Design the floor of a tracked robot's hull; one is made a year. It carries battery and water parts, and always gets wet at the rear. x is measured from the centreline, y from the nose, z from the ground.

- Underneath, two cross bars with tops at z 64 take M5 screws at x ±82, y 237 and 311.
- Side plates: inner faces x ±102, M3 screws at y 87, 274 and 430, z 75.
- Nose skin: rear face y 1, M3 at x ±65, z 81. Tow lugs: M4 at x ±42, z 131, and a screw head with a washer 9 wide at z 117. In tow, one lug is pulled forward at z 117 with 150 N.
- Rear panel: front face y 467, M3 at x ±65, z 75.
- Battery clamp: M4 at x ±35, y 172.
- Pump: four M4, 60 × 60 about x -25, y 386.
- Reducer: M3 from below at x 54, y 425.5 and 445.5.
- Splash guard: M3 from below at x ±70, y 338.
- Water valve: 21 mm thread through the rear at x 0, z 95; a snagged hose pulls it back with 170 N.

Every neighbour meets the floor at an edge, from above or from below, so a shallow pan serves them all. It is 1.5 mm 5052 aluminium, laser-cut and folded, which bends well and doesn't rust in standing water.

Each lip is as high as its job asks: 22 mm at the sides for the M3 row, up to z 145 at the nose for the tow lugs, and up to z 112 at the rear for the valve. The side flanges stop short of both ends, at y 12 and 456, so the corners fold freely.

The hose and the tow try the thickness. The hose's 170 N acts 29.5 mm above the pan, which is 5.0 N m at the fold. Over 90 mm of working width that gives about 150 MPa, against a yield near 190. The tow's 150 N acts 51.5 mm above the pan, which is 7.7 N m at the nose fold. Over 115 mm that gives about 180 MPa if the nose skin takes none of it. So the tow decides: 1.5 mm holds, but with only some 6% in hand.

Threads are clinch nuts, since the sheet is too thin to tap. Two 6 mm drains lie near the rear corners, at x ±82, y 445.

The model, in CadQuery:

```python
"""Floor."""

import cadquery as cq

CLEAR = {2.2: 2.5, 2.9: 3.2, 3: 3.4, 4: 4.5, 5: 5.5, 6: 6.6, 8: 9}  # clearance holes
CLINCH_HOLE = {3: 4.2, 4: 5.4}
SKIN = 1
HULL_X = 102  # inner faces of the hull sides
FLOOR_Z = 64
REAR_Y = 467
NOSE_SCREW_X, NOSE_SCREW_Z = 65, 81
HATCH_Y = 172
FLOOR_T, FLOOR_BEND, FLOOR_LIP_Z, FLOOR_NOSE_Z, FLOOR_FLANGE_Y = 1.5, 1.5, 86, 145, (12, 456)
FLOOR_REAR_Z = 112  # the rear lip carries the water valve
FLOOR_SCREW_Z = 75
FLOOR_SCREWS = [(y, FLOOR_SCREW_Z) for y in (87, 274, 430)]
REAR_SCREW_X = 65
LUG_X = 42
LUG_Z = 117
LUG_SCREW_UP = 14
LUG_HEAD_ROOM = 11
SPLASH_SCREW = (70, 338)
CLAMP_SPAN = 70
PUMP_AT = (-25, 386)
PUMP_FEET = (60, 60)
VALVE_AT = (0, 95)
VALVE_OUTLET = (26, 30)
REDUCER_X = 54
REDUCER_SCREW_Y = 10
BAR_Y = (237, 311)
BAR_SCREW_X = 82


def both_sides(*points):
    """The points on both sides of the robot."""
    return [(side * x, v) for side in (-1, 1) for x, v in points]


def floor_holes(points, d):
    return cq.Workplane("XY", origin=(0, 0, FLOOR_Z)).pushPoints(points).circle(d / 2).extrude(FLOOR_T)


def nose_holes(points, d):
    return cq.Workplane("XZ", origin=(0, SKIN, 0)).pushPoints(points).circle(d / 2).extrude(-FLOOR_T)


def rear_holes(points, d):
    return cq.Workplane("XZ", origin=(0, REAR_Y, 0)).pushPoints(points).circle(d / 2).extrude(FLOOR_T)


REDUCER_Y = REAR_Y - FLOOR_T - VALVE_OUTLET[1]  # in line with the valve's outlet
REDUCER_SCREWS = [(REDUCER_X, REDUCER_Y + way * REDUCER_SCREW_Y) for way in (-1, 1)]

top, half = FLOOR_Z + FLOOR_T, HULL_X - FLOOR_T - FLOOR_BEND
inner, outer = FLOOR_BEND, FLOOR_BEND + FLOOR_T  # bend radii

# floor with its rear lip and nose
floor = (
    cq.Workplane("YZ")
    .moveTo(REAR_Y, FLOOR_REAR_Z)
    .vLineTo(FLOOR_Z + outer)
    .tangentArcPoint((-outer, -outer))
    .hLineTo(SKIN + outer)
    .tangentArcPoint((-outer, outer))
    .vLineTo(FLOOR_NOSE_Z)
    .hLine(FLOOR_T)
    .vLineTo(top + inner)
    .tangentArcPoint((inner, -inner))
    .hLineTo(REAR_Y - outer)
    .tangentArcPoint((inner, inner))
    .vLineTo(FLOOR_REAR_Z)
    .close()
    .extrude(half, both=True)
)

# side flanges
flange = (
    cq.Workplane("XZ", origin=(0, FLOOR_FLANGE_Y[1], 0))
    .moveTo(HULL_X, FLOOR_LIP_Z)
    .vLineTo(FLOOR_Z + outer)
    .tangentArcPoint((-outer, -outer))
    .hLineTo(half - 5)
    .vLine(FLOOR_T)
    .hLineTo(HULL_X - outer)
    .tangentArcPoint((inner, inner))
    .vLineTo(FLOOR_LIP_Z)
    .close()
    .extrude(FLOOR_FLANGE_Y[1] - FLOOR_FLANGE_Y[0])
)
floor = floor.union(flange).union(flange.mirror("YZ"))

# holes in the upright faces
side_holes = cq.Workplane("YZ").pushPoints(FLOOR_SCREWS).circle(CLINCH_HOLE[3] / 2).extrude(HULL_X, both=True)
floor = (
    floor.cut(side_holes)
    .cut(nose_holes(both_sides((NOSE_SCREW_X, NOSE_SCREW_Z)), CLINCH_HOLE[3]))
    .cut(rear_holes(both_sides((REAR_SCREW_X, FLOOR_SCREW_Z)), CLINCH_HOLE[3]))
    .cut(nose_holes(both_sides((LUG_X, LUG_Z + LUG_SCREW_UP)), CLINCH_HOLE[4]))
    .cut(nose_holes(both_sides((LUG_X, LUG_Z)), LUG_HEAD_ROOM))
    .cut(rear_holes([VALVE_AT], 21.5))
)

# holes in the floor
pump_feet = [
    (PUMP_AT[0] + i * PUMP_FEET[0] / 2, PUMP_AT[1] + j * PUMP_FEET[1] / 2) for i in (-1, 1) for j in (-1, 1)
]
floor = (
    floor.cut(floor_holes(both_sides((CLAMP_SPAN / 2, HATCH_Y)), CLINCH_HOLE[4]))
    .cut(floor_holes(both_sides(SPLASH_SCREW), CLEAR[3]))
    .cut(floor_holes(both_sides(*[(BAR_SCREW_X, y) for y in BAR_Y]), CLEAR[5]))
    .cut(floor_holes(both_sides((BAR_SCREW_X, REAR_Y - 22)), 6))  # drains
    .cut(floor_holes(pump_feet, CLINCH_HOLE[4]))
    .cut(floor_holes(REDUCER_SCREWS, CLEAR[3]))
)

result = floor
```
